At the rear end of a servo motor's stator, this piece insulates half the length of one tooth and hands the coil's two ends over to a ring-shaped circuit board. A second half bobbin comes from the front end, and a 0.25 mm slot film under the wire bridges the 2 mm left between the skirts of the two. Measured from the motor's axis and the core's end, the tooth is 16 mm wide between radii 56 and 70 mm, and 42 mm long; the board's underside lies at 11.5 mm, is 1.6 mm thick, and has two 1.8 mm holes 71.7 mm out along the tooth's middle line, 5.5 mm to each side, and a 3 mm hole at radius 55.4 mm. The ends of the 1.3 mm wire are wrapped round two tinned pins, 1.5 mm across and 12 mm long, and soldered. The board must be held without loose parts while it is soldered, and afterwards against vibration at over 100 °C. A year's need is 240,000, and teeth follow every 30°.

Soldering heat and a hot winding point to PPS-GF40, moulded with the tool parting at the face on the core.

The bobbin half has 1.3 mm skirts down the tooth, a rounded 2 mm saddle and cheeks 11.5 mm high, on which the board rests.

Two posts behind the yoke cheek hold the pins, pressed 5 mm deep with 0.014 mm of interference. The posts stop at 7.5 mm. That leaves 4 mm under the board for the wrapped wire, while the pins reach 1.4 mm through the board for solder.

The cheek is cut down to the posts' height beside each pin, so the wire can cross. Grooves 1.5 mm wide run down the cheek's inner face, and the start of the winding lies in one of them, out of the way of later layers.

A 2.8 mm peg near the shoe leads the board on. It is then hot-staked to a head 4.4 mm across and 0.9 mm high, which needs no screw.

The model, in FreeCAD:

```python
"""Terminal insulator. With its peg hot-staked over the connection board."""

import math
import FreeCAD as App
import Part
from FreeCAD import Vector

LEAD = 0.5  # lead-in chamfers
TEETH, SHEET_T, SHEETS = 12, 0.35, 120  # thin sheet keeps the iron cool at the rated 250 Hz
STACK = SHEETS * SHEET_T  # the die gauges the strip, and adds or drops sheets to hold this height within 0.25
TOOTH_W = 16
SHOE_R = 56
YOKE_R = 70
LINER_T, SADDLE_T, CHEEK_H, SKIRT, COIL_GAP = 1.3, 2, 11.5, STACK / 2 - 1, 0.5
WIRE_D = 1.3
TERMINAL_D = 1.5
TERMINAL_DEPTH = 5
TERMINAL_AT = 71.7
TERMINAL_PITCH = 11
TERMINAL_POST, TERMINAL_POST_H = 4.4, 7.5
PEG_D, PEG_AT, PEG_BOSS_D, PEG_HEAD = 2.8, 55.4, 3.8, (4.4, 0.9)
BOARD_T = 1.6


def outline(points, z, inset=0):
    """A closed wire at height z through square corners (x, y), or (x, y, radius) where they are rounded.

    The corners run counterclockwise. The wire is drawn in by inset.
    """
    corners = [Vector(p[0], p[1], z) for p in points]
    stops = []
    for i, point in enumerate(points):
        along = (corners[i] - corners[i - 1]).normalize()
        onward = (corners[(i + 1) % len(corners)] - corners[i]).normalize()
        turn = along.cross(onward).z  # 1 at an outer corner, -1 at an inner one
        inward = onward - along
        corner = corners[i] + inward * (turn * inset)
        if len(point) > 2:
            radius = point[2] - turn * inset
            middle = corner + inward * (radius * (1 - math.sqrt(0.5)))
            stops.append([corner - along * radius, middle, corner + onward * radius])
        else:
            stops.append([corner])
    edges = []
    for i, stop in enumerate(stops):
        edges.append(Part.LineSegment(stops[i - 1][-1], stop[0]).toShape())
        if len(stop) > 1:
            edges.append(Part.Arc(*stop).toShape())
    return Part.Wire(edges)


def rectangle(x, y, length, width, *radius):
    """The corners of a rectangle centred on (x, y)."""
    return [(x + i * length / 2, y + j * width / 2, *radius) for i, j in ((-1, -1), (1, -1), (1, 1), (-1, 1))]


def drafted(points, z, height, taper):
    """A solid from the outline at z, narrowing by the taper angle over its height."""
    inset = abs(height) * math.tan(math.radians(taper))
    return Part.makeLoft([outline(points, z), outline(points, z + height, inset)], True, True)


HALF_PITCH = 180 / TEETH


def sector_width(r, gap):
    """Half the width of a tooth's sector at r, less a gap."""
    return r * math.tan(math.radians(HALF_PITCH)) - gap


WINDING_R0, WINDING_R1, BARREL = SHOE_R + LINER_T, YOKE_R - LINER_T, TOOTH_W / 2 + LINER_T  # the room for the wire, inside the bobbin
TERMINALS = [(TERMINAL_AT, way * TERMINAL_PITCH / 2) for way in (-1, 1)]


def make_insulator():
    """Half a bobbin. Its origin lies on the motor's axis, level with the end of the stack."""
    r0, r1, side = WINDING_R0, WINDING_R1, TOOTH_W / 2
    w0, w1 = sector_width(SHOE_R, COIL_GAP), sector_width(r1, COIL_GAP)
    parts = []
    for way in (1, -1):  # skirts
        points = [(SHOE_R, way * side, 0.5), (YOKE_R, way * side, 0.5), (YOKE_R, way * w1), (r1, way * w1), (r1, way * BARREL, 0.3),
                  (r0, way * BARREL, 0.3), (r0, way * w0), (SHOE_R, way * w0)][::way]
        parts.append(drafted(points, 0, -SKIRT, 0.52))
    # cheeks
    parts.append(drafted(rectangle(SHOE_R + LINER_T / 2, 0, LINER_T, 2 * w0), 0, CHEEK_H, 0.6))
    parts.append(drafted(rectangle(YOKE_R - LINER_T / 2, 0, LINER_T, 2 * w1), 0, CHEEK_H, 0.6))
    saddle = Part.makeBox(YOKE_R - SHOE_R - LINER_T, 2 * BARREL, SADDLE_T, Vector(SHOE_R + LINER_T / 2, -BARREL, 0))
    shoulders = [e for e in saddle.Edges
                 if e.CenterOfMass.z > SADDLE_T - 0.01 and abs(e.CenterOfMass.y) > BARREL - 0.01]
    parts.append(saddle.makeFillet(1.9, shoulders))
    return parts[0].multiFuse(parts[1:]).removeSplitter()


def terminal_moulding():
    """The rear half of the bobbin as moulded: two posts for the terminal pins, and a peg that leads the connection board on."""
    head_d, head_h = PEG_HEAD
    posts = [drafted(rectangle(x - 0.3, y, TERMINAL_POST + 0.2, TERMINAL_POST, 0.6), 0, TERMINAL_POST_H, 0.6)
             for x, y in TERMINALS]
    moulding = make_insulator().multiFuse(posts).removeSplitter()
    for x, y in TERMINALS:
        # the wire crosses the cheek to its pin
        crossing = drafted(rectangle(YOKE_R, y, 2 * LINER_T + 1, TERMINAL_POST + 0.4), TERMINAL_POST_H, CHEEK_H, -1)
        # the start of the winding runs down a groove, past all layers
        groove_w = LINER_T + 0.5
        groove = drafted(rectangle(YOKE_R - groove_w / 2, y, groove_w, WIRE_D + 0.2), SADDLE_T, CHEEK_H, -0.6)
        hole = Part.makeCylinder((TERMINAL_D - 0.014) / 2, TERMINAL_DEPTH, Vector(x, y, TERMINAL_POST_H), Vector(0, 0, -1))
        moulding = moulding.cut(crossing).cut(groove).cut(hole)
    boss = Part.makeCone(PEG_BOSS_D / 2 - 0.05, PEG_BOSS_D / 2 - 0.17, CHEEK_H, Vector(PEG_AT, 0, 0))
    peg_h = BOARD_T + head_h * (head_d / PEG_D) ** 2
    peg = Part.makeCylinder(PEG_D / 2, peg_h, Vector(PEG_AT, 0, CHEEK_H))
    peg = peg.makeChamfer(LEAD, [e for e in peg.Edges if e.BoundBox.ZMin > CHEEK_H + peg_h - 0.01])
    return moulding.multiFuse([boss, peg]).removeSplitter()


board_top = Vector(PEG_AT, 0, CHEEK_H + BOARD_T)
insulator = terminal_moulding().cut(Part.makeCylinder(PEG_D, CHEEK_H, board_top))
insulator = insulator.fuse(Part.makeCylinder(PEG_HEAD[0] / 2, PEG_HEAD[1], board_top))

result = insulator.removeSplitter()
Part.show(result)
```
